This housing closes the rear of a servo motor and carries its holding brake, rear bearing, encoder and cover. We need 10,000 a year, sealed to IP65. Measure z rearward from the joint with the frame, and angles anticlockwise from the right, seen from the rear.

- Frame: 130 mm square with open corners for bolt access, 120 mm bore, M6 threads on a 135 mm circle at 59° and every 90°, 3 mm pin on 131 mm at 21°.
- Brake: 108 mm across, rear face at z = 36, M4 threads on 96 mm at 60°, 180° and 300°; up to 14 N m.
- Bearing: 40 × 12 mm, z = 36.5 to 48.5, 394 N across. It must slide but not creep.
- Encoder: foot at z = 53, 40 mm spigot in the bearing's bore, M3 screws 28 mm above and below the axis.
- Cover: M4 screws on 135 mm at 31° and every 90°.

Bearing, brake and frame must share one axis, so I turn the joint face, the register, the brake's seat and the bearing's bore in one chucking. The rear face, the screw seats and the small holes are machined too, and the rest is cast. A356 from a gravity die suits the heavy bosses, which would trap gas in a pressure die.

The brake sits in a 108.2 mm pilot, 3 mm deep, against a 4.5 mm wall. Its torque puts 14 / 0.048 / 3 = 97 N on each screw. Six ribs tie the bearing's boss to the outer wall.

A 2 mm wide groove in the 40 mm bore takes an O-ring, which grips the bearing against creep and still lets it slide. A second groove, on the register, seals the joint.

The long M6 holes are cored, 6.6 mm at the narrowest and wider toward both ends for draft. Notches 8 mm deep sink the 6 mm bolt heads below the rear face, clear of the cover.

The part in CadQuery (millimetres):

```python
"""Brake housing. z = 0 is the joint with the frame, and z points rearward. HOUSING_Z, YOKE_Z, REAR_BEARING_Z and SEAT_RING_Z
count from the motor's mounting face instead, 85 mm further forward."""

import math
import cadquery as cq

SIDE = 130
CORNER_D = 165
FLANGE_T = 12
TIE_PCD = 135
TIE_ANGLE = 31
BOLT_ANGLE = 90 - TIE_ANGLE
STOCK = 1
CAST_R = 1.5
DIE_CAST_R = 0.6
LEAD_IN = 0.5
BOSS_DRAFT = 2
CORE_DRAFT = 3
LONG_DRAFT = 0.7
LONG_CORE_DRAFT = 1.6
PITCH = {2: 0.4, 3: 0.5, 4: 0.7, 6: 1}
CLEAR = {2: 2.4, 3: 3.4, 4: 4.5, 6: 6.6}
DRILL_POINT = 140
FRAME_L, LAND_W, LAND_R, WAIST_D, WAIST_R = 73, 83, 4, 129, 5
STATOR_D = 120
REGISTER_H = 4.5
REGISTER_PLAY = 0.04
GROOVE_W = 2
GROOVE_H = 1.15
GROOVE_LAND = 1.2
PIN_PCD = 131
PIN_ANGLE = 21
PIN_D = 3
PIN_L = 12
PIN_PLAY = 0.2
PIN_ROOM = 1
K5 = 0.01
REAR_BEARING, REAR_BEARING_Z, SEAT_GROOVE_H = (17, 40, 12), 121.5, 1.25  # 6203 with contact seals
HOUSING_L, NOTCH_H, NOTCH_R = 53, 8, 6
PAD_X, PAD_W, PAD_L, PAD_H, PAD_TAIL_L, PAD_TAIL_H = -21, 26, 33, 2, 47, 0.6
BRAKE_ROOM_D, YOKE_Z, PILOT_H, END_WALL = 113, 121, 3, 4.5
ROOM_D, BAY_W, BAY_SPAN, BAY_R = 118, 50, 122.6, 3
BOSS_WALL, WEB_W, WEB_H, YOKE_BOSS_D, YOKE_BOSS_H, YOKE_SPOT_D, EAR_BOSS_D = 4.5, 3, 6, 9, 1, 10, 8
EAR_THREAD, COVER_THREAD = 8, 9
BRAKE_D = 108
BRAKE_PCD = 96
PILOT_PLAY = 0.2
EAR_PCD = 56
HALF = SIDE / 2
HOUSING_Z = FLANGE_T + FRAME_L
SEAT_RING_Z = REAR_BEARING_Z + REAR_BEARING[2] / 2


def slope(length, degrees):
    return length * math.tan(math.radians(degrees))


def polar(radius, degrees):
    return radius * math.cos(math.radians(degrees)), radius * math.sin(math.radians(degrees))


def circle_of(pcd, count, start=0):
    return [polar(pcd / 2, start + k * 360 / count) for k in range(count)]


YOKE_SCREW_PLACES = circle_of(BRAKE_PCD, 3, 60)
EAR_PLACES = circle_of(EAR_PCD, 2, 90)


def level(z):
    """A workplane at one height."""
    return cq.Workplane("XY", origin=(0, 0, z))


def turned(*corners):
    """A profile revolved about Z, from corners (radius, z)."""
    return cq.Workplane("XZ").polyline(corners).close().revolve(360, (0, 0, 0), (0, 1, 0))


def tapped_hole(size, thread):
    """A blind tapped hole that goes down from z = 0."""
    d, depth = size - PITCH[size], thread + 2.5 * PITCH[size]
    return turned((0, 0), (size / 2, 0), (size / 2, -thread), (d / 2, -thread), (d / 2, -depth),
                  (0, -depth - slope(d / 2, 90 - DRILL_POINT / 2)))


def rounded_rect(width, height, radius):
    return cq.Sketch().rect(width, height).vertices().fillet(radius)


def cross_outline(span, width, d, inner_r, outer_r):
    """A circle with a flat land on each of its four sides."""
    return (
        cq.Sketch()
        .rect(span, width)
        .rect(width, span)
        .circle(d / 2)
        .clean()
        .vertices("not (>X or <X or >Y or <Y)")
        .fillet(inner_r)
        .reset()
        .vertices(">X or <X or >Y or <Y")
        .fillet(outer_r)
        .reset()
    )


def body_outline():
    """The square body with its four channels for the mounting bolts."""
    return cross_outline(SIDE, LAND_W, WAIST_D, WAIST_R, LAND_R)


def room_outline():
    """The rear mouth of the brake housing: a round room with a bay behind each flat."""
    return cross_outline(BAY_SPAN, BAY_W, ROOM_D, BAY_R, BAY_R)


def register():
    """The turned outline of the register with its O-ring groove, from the joint face to the tip."""
    r = (STATOR_D - REGISTER_PLAY) / 2
    root = STATOR_D / 2 - GROOVE_H
    return [(r, 0), (r, -GROOVE_LAND), (root, -GROOVE_LAND), (root, -GROOVE_LAND - GROOVE_W), (r, -GROOVE_LAND - GROOVE_W),
            (r, -REGISTER_H + LEAD_IN), (r - LEAD_IN, -REGISTER_H), (r - LEAD_IN, -REGISTER_H - 1)]


def bearing_boss(z, height, boss_r, lug_r):
    """The bearing's boss with its two lugs, which run into it with a fillet."""
    blend, lug_y = 2 * CAST_R, EAR_PCD / 2
    blend_x = lug_r + blend
    blend_y = math.sqrt((boss_r + blend) ** 2 - blend_x ** 2)
    x, y = blend_x * boss_r / (boss_r + blend), blend_y * boss_r / (boss_r + blend)
    return (
        level(z)
        .moveTo(x, -y)
        .threePointArc((boss_r, 0), (x, y))
        .tangentArcPoint((lug_r, blend_y), relative=False)
        .lineTo(lug_r, lug_y)
        .threePointArc((0, lug_y + lug_r), (-lug_r, lug_y))
        .lineTo(-lug_r, blend_y)
        .tangentArcPoint((-x, y), relative=False)
        .threePointArc((-boss_r, 0), (-x, -y))
        .tangentArcPoint((-lug_r, -blend_y), relative=False)
        .lineTo(-lug_r, -lug_y)
        .threePointArc((0, -lug_y - lug_r), (lug_r, -lug_y))
        .lineTo(lug_r, -blend_y)
        .tangentArcPoint((x, -y), relative=False)
        .close()
        .extrude(height, taper=BOSS_DRAFT)
    )


def housing_casting():
    mouth, tip, ledge, floor = HOUSING_L + STOCK, -REGISTER_H, HOUSING_L - NOTCH_H, YOKE_Z - HOUSING_Z
    step, back, seat_r = floor - PILOT_H, floor + END_WALL, REAR_BEARING[1] / 2
    lean = slope(mouth - back, BOSS_DRAFT)
    boss_r = seat_r + BOSS_WALL + lean
    casting = level(-STOCK).placeSketch(body_outline()).extrude(HOUSING_L + 2 * STOCK, taper=LONG_DRAFT)
    for height, length, shift in ((PAD_H, PAD_L, 0), (PAD_TAIL_H, PAD_TAIL_L, 0.5)):
        pad = (
            cq.Workplane("XY", origin=(PAD_X, HALF + height - PAD_H, -STOCK))
            .placeSketch(rounded_rect(PAD_W - 2 * shift, 2 * PAD_H, 1.2))
            .extrude(length + STOCK, taper=LONG_DRAFT)
        )
        casting = casting.union(pad)

    # notches for the bolt heads
    x, y = polar(TIE_PCD / 2, BOLT_ANGLE)
    notch = (
        cq.Workplane("XY", origin=(x + NOTCH_R, y + NOTCH_R, mouth))
        .placeSketch(rounded_rect(4 * NOTCH_R, 4 * NOTCH_R, NOTCH_R))
        .extrude(ledge - mouth, taper=BOSS_DRAFT)
    )
    for quarter in range(4):
        casting = casting.cut(notch.rotate((0, 0, 0), (0, 0, 1), 90 * quarter))

    # encoder side: room, bearing boss with two lugs, ribs and bosses for the yoke's screws
    casting = casting.cut(level(mouth).placeSketch(room_outline()).extrude(back - mouth, taper=CORE_DRAFT))
    casting = casting.union(bearing_boss(back, mouth - back, boss_r, EAR_BOSS_D / 2 + lean))
    casting = casting.edges().filter(lambda edge: abs(edge.Center().z - back) < 0.001).fillet(CAST_R)
    ribs = (
        level(back)
        .polarArray(seat_r + 1, 30, 360, 6)
        .rect(ROOM_D / 2 - seat_r + 2, WEB_W, centered=(False, True))
        .extrude(WEB_H, taper=4)
    )
    yoke_bosses = level(back).pushPoints(YOKE_SCREW_PLACES).circle(YOKE_BOSS_D / 2).extrude(YOKE_BOSS_H + STOCK, taper=10)
    casting = casting.union(ribs).union(yoke_bosses)

    # motor side: register, brake room with the yoke's pilot, cored bearing bore
    casting = casting.union(
        turned((0, -STOCK), (0, tip), (STATOR_D / 2 + STOCK, tip), (STATOR_D / 2 + 1.3 * STOCK, -STOCK))
    )
    step_corner = (BRAKE_ROOM_D / 2 - slope(step - tip, LONG_CORE_DRAFT), step)
    floor_corner = (BRAKE_D / 2 - 1.3 * STOCK, floor - STOCK)
    section = (
        cq.Sketch()
        .polygon([(0, tip), (BRAKE_ROOM_D / 2, tip), step_corner, (BRAKE_D / 2 - STOCK, step), floor_corner,
                  (seat_r - STOCK, floor - STOCK), (seat_r - STOCK - slope(mouth - floor, 2.5), mouth), (0, mouth), (0, tip)])
        .vertices(cq.selectors.NearestToPointSelector((*step_corner, 0)))
        .fillet(DIE_CAST_R)
        .reset()
        .vertices(cq.selectors.NearestToPointSelector((*floor_corner, 0)))
        .fillet(CAST_R)
        .reset()
    )
    casting = casting.cut(cq.Workplane("XZ").placeSketch(section).revolve(360, (0, 0, 0), (0, 1, 0)))

    # cored holes: bolts from both ends, pockets under the cover screws
    waist = ledge - NOTCH_H
    front_cores = (
        level(-STOCK)
        .pushPoints(circle_of(TIE_PCD, 4, BOLT_ANGLE) + circle_of(TIE_PCD, 4, TIE_ANGLE))
        .circle(CLEAR[6] / 2 + slope(waist + STOCK, LONG_CORE_DRAFT))
        .extrude(waist + STOCK, taper=LONG_CORE_DRAFT)
    )
    rear_cores = (
        level(waist)
        .pushPoints(circle_of(TIE_PCD, 4, BOLT_ANGLE))
        .circle(CLEAR[6] / 2)
        .extrude(NOTCH_H, taper=-CORE_DRAFT)
    )
    return casting.cut(front_cores).cut(rear_cores)


def housing_bore():
    """The turned outline inside, from the yoke's pilot over its seat to the far end of the bearing's bore, without the O-ring's groove."""
    pilot, floor, seat_r = (BRAKE_D + PILOT_PLAY) / 2, YOKE_Z - HOUSING_Z, (REAR_BEARING[1] + K5) / 2
    return [(pilot + LEAD_IN, floor - PILOT_H), (pilot, floor - PILOT_H + LEAD_IN), (pilot, floor), (seat_r + LEAD_IN, floor),
            (seat_r, floor + 2 * LEAD_IN), (seat_r, HOUSING_L - LEAD_IN), (seat_r + LEAD_IN, HOUSING_L)]


out, bore, screw_seat = CORNER_D / 2, housing_bore(), YOKE_Z - HOUSING_Z + END_WALL + YOKE_BOSS_H
housing = housing_casting()

# joint face, register, the yoke's seat and the bearing's bore with its groove
housing = housing.cut(turned((out, 0), *register(), (out, -REGISTER_H - 1)))
housing = housing.cut(turned((0, bore[0][1]), *bore, (0, HOUSING_L)))
housing = housing.cut(
    level(SEAT_RING_Z - HOUSING_Z - GROOVE_W / 2).circle(REAR_BEARING[1] / 2 + SEAT_GROOVE_H).extrude(GROOVE_W)
)
housing = housing.cut(
    level(0).pushPoints([polar(PIN_PCD / 2, PIN_ANGLE)]).circle((PIN_D + PIN_PLAY) / 2).extrude(PIN_L / 2 + PIN_ROOM)
)

# rear face, which carries the cover and the encoder, and its holes
housing = housing.cut(level(HOUSING_L).circle(out).extrude(2 * STOCK))
housing = housing.cut(level(screw_seat).pushPoints(YOKE_SCREW_PLACES).circle(YOKE_SPOT_D / 2).extrude(2 * STOCK))
housing = housing.cut(
    level(screw_seat).pushPoints(YOKE_SCREW_PLACES).circle(CLEAR[4] / 2).extrude(-(END_WALL + YOKE_BOSS_H))
)
for x, y in EAR_PLACES:
    housing = housing.cut(tapped_hole(3, EAR_THREAD).translate((x, y, HOUSING_L)))
for x, y in circle_of(TIE_PCD, 4, TIE_ANGLE):
    housing = housing.cut(tapped_hole(4, COVER_THREAD).translate((x, y, HOUSING_L)))

result = housing
```
